- Lid and rear wall of a mower's electrics bay; it also carries the controls.
- Datum: the hinge axis, at the machine's middle.
- Three hinges, at the middle and 286 to each side. Their leaves lie 5 behind the axis, with M5 threads 28 apart, 11 up.
- Two hand knobs with M8 studs, 219 to each side, 158.5 forward. They draw the lid onto stops 197.5 up.
- The bay has its own side walls, 314 out, and a front wall 182.5 forward. Foam 10 wide goes between them and the lid.
- The bay's floor ends 1 forward of the axis, with its top 5 below it. Beside the hinges a rubber bulb, 16 across, squeezed to 12 and lying on the axis, closes the gap between floor and lid.
- Controls, within reach of someone standing behind: a 34 mm isolator, a 58 × 34 display and two 16 mm buttons.
- It swings down 90° for service, by hand.
- Rain, branches, 300 a year.

The bay has its own side walls, so the lid needs none. One sheet of 1.5 mm DC01 with two folds covers top and rear, without welded corners that could leak. It is 630 wide, just past the side walls.

The top is flat where the knobs pull, with its inner face at the stops' 197.5. Then it falls 66 over 111, about 31°, and goes straight down to 1 above the hinge axis. The slope faces someone standing behind and sheds rain. It is 129 long, so all four controls fit in one row, 44 below the upper fold.

Their holes are 0.2 over size. The knobs get 9 mm holes and the hinge screws 5.5. The sheet is about 340 long before folding, which makes 2.5 kg, light enough to swing by hand.

The model, in CadQuery:

```python
"""Cover. x to the right, y forward, z up from the ground; the hinge axis lies at y = -478.5, z = 247."""

from math import atan2, cos, pi, sin, tan
import cadquery as cq

SIDES = (-1, 1)  # left, right
CLEAR = {3: 3.4, 4: 4.5, 5: 5.5, 6: 6.6, 8: 9, 10: 11, 12: 13, 14: 15.5}  # clearance holes
TUBE = 30
RAIL_X = 330
RAIL_IN = RAIL_X - TUBE / 2
CROSS_Y = -281  # cross member ahead of the bay
COVER_T, COVER_R, COVER_TOP, COVER_CREASE, COVER_REAR, COVER_KNEE = 1.5, 2, 446, -374, -485, 380
COVER_SLOPE = atan2(COVER_TOP - COVER_KNEE, COVER_CREASE - COVER_REAR)
BAY_FRONT = CROSS_Y - TUBE / 2
BAY_LOW = 240
BAY_T = 2
FLOOR_Z = BAY_LOW + BAY_T
HINGE_XS = (-286, 0, 286)
HINGE_K = 10
HINGE_HOLE = 11
HINGE_SPAN = 28
HINGE_Z = FLOOR_Z + HINGE_K / 2
HINGE_SCREW_XS = [x + s * HINGE_SPAN / 2 for x in HINGE_XS for s in SIDES]
HINGE_GAP = 1
KNOB_X = 219
KNOB_Y = -320
ROW, ISOLATOR_X, DISPLAY_X, BUTTON_XS = 44, 112, 170, (226, 266)  # controls, down the slope from its crease
ISOLATOR_D, DISPLAY_W, DISPLAY_H, BUTTON_D = 34, 58, 34, 16  # their bodies in the panel

# The controls' row on the cover's sloping face
on_slope = cq.Plane(
    origin=(0, COVER_CREASE - ROW * cos(COVER_SLOPE), COVER_TOP - ROW * sin(COVER_SLOPE)),
    xDir=(1, 0, 0),
    normal=(0, -sin(COVER_SLOPE), cos(COVER_SLOPE)),
)

# Section of the folded sheet, (y, z): outside from front to hinge, then back along the inside
crease = (COVER_CREASE, COVER_TOP)
knee = (COVER_REAR, COVER_KNEE)
crease_in = (COVER_CREASE + COVER_T * tan(COVER_SLOPE / 2), COVER_TOP - COVER_T)
knee_in = (COVER_REAR + COVER_T, COVER_KNEE - COVER_T * tan((pi / 2 - COVER_SLOPE) / 2))
section = [
    (BAY_FRONT, COVER_TOP),
    crease,
    knee,
    (COVER_REAR, HINGE_Z + HINGE_GAP),
    (COVER_REAR + COVER_T, HINGE_Z + HINGE_GAP),
    knee_in,
    crease_in,
    (BAY_FRONT, COVER_TOP - COVER_T),
]

cover = cq.Workplane("YZ").polyline(section).close().extrude(RAIL_IN, both=True)
for (y, z), r in [
    (crease, COVER_R + COVER_T),
    (knee, COVER_R + COVER_T),
    (crease_in, COVER_R),
    (knee_in, COVER_R),
]:
    cover = cover.edges(cq.selectors.NearestToPointSelector((0, y, z))).fillet(r)

# Knobs
cover = (
    cover.copyWorkplane(cq.Workplane("XY", origin=(0, KNOB_Y, COVER_TOP)))
    .pushPoints([(s * KNOB_X, 0) for s in SIDES])
    .hole(CLEAR[8], 2 * COVER_T)
)

# Hinge screws
cover = (
    cover.copyWorkplane(cq.Workplane("XZ", origin=(0, COVER_REAR, HINGE_Z + HINGE_HOLE)))
    .pushPoints([(x, 0) for x in HINGE_SCREW_XS])
    .hole(CLEAR[5], 2 * COVER_T)
)

# Controls
for x, d in [(ISOLATOR_X, ISOLATOR_D), *[(x, BUTTON_D) for x in BUTTON_XS]]:
    cover = (
        cover.copyWorkplane(cq.Workplane(on_slope))
        .pushPoints([(x, 0)])
        .hole(d + 0.2, 2 * COVER_T)
    )
display = (
    cq.Workplane(on_slope)
    .center(DISPLAY_X, 0)
    .box(DISPLAY_W + 0.2, DISPLAY_H + 0.2, 4 * COVER_T)
)
cover = cover.cut(display)

result = cover
```
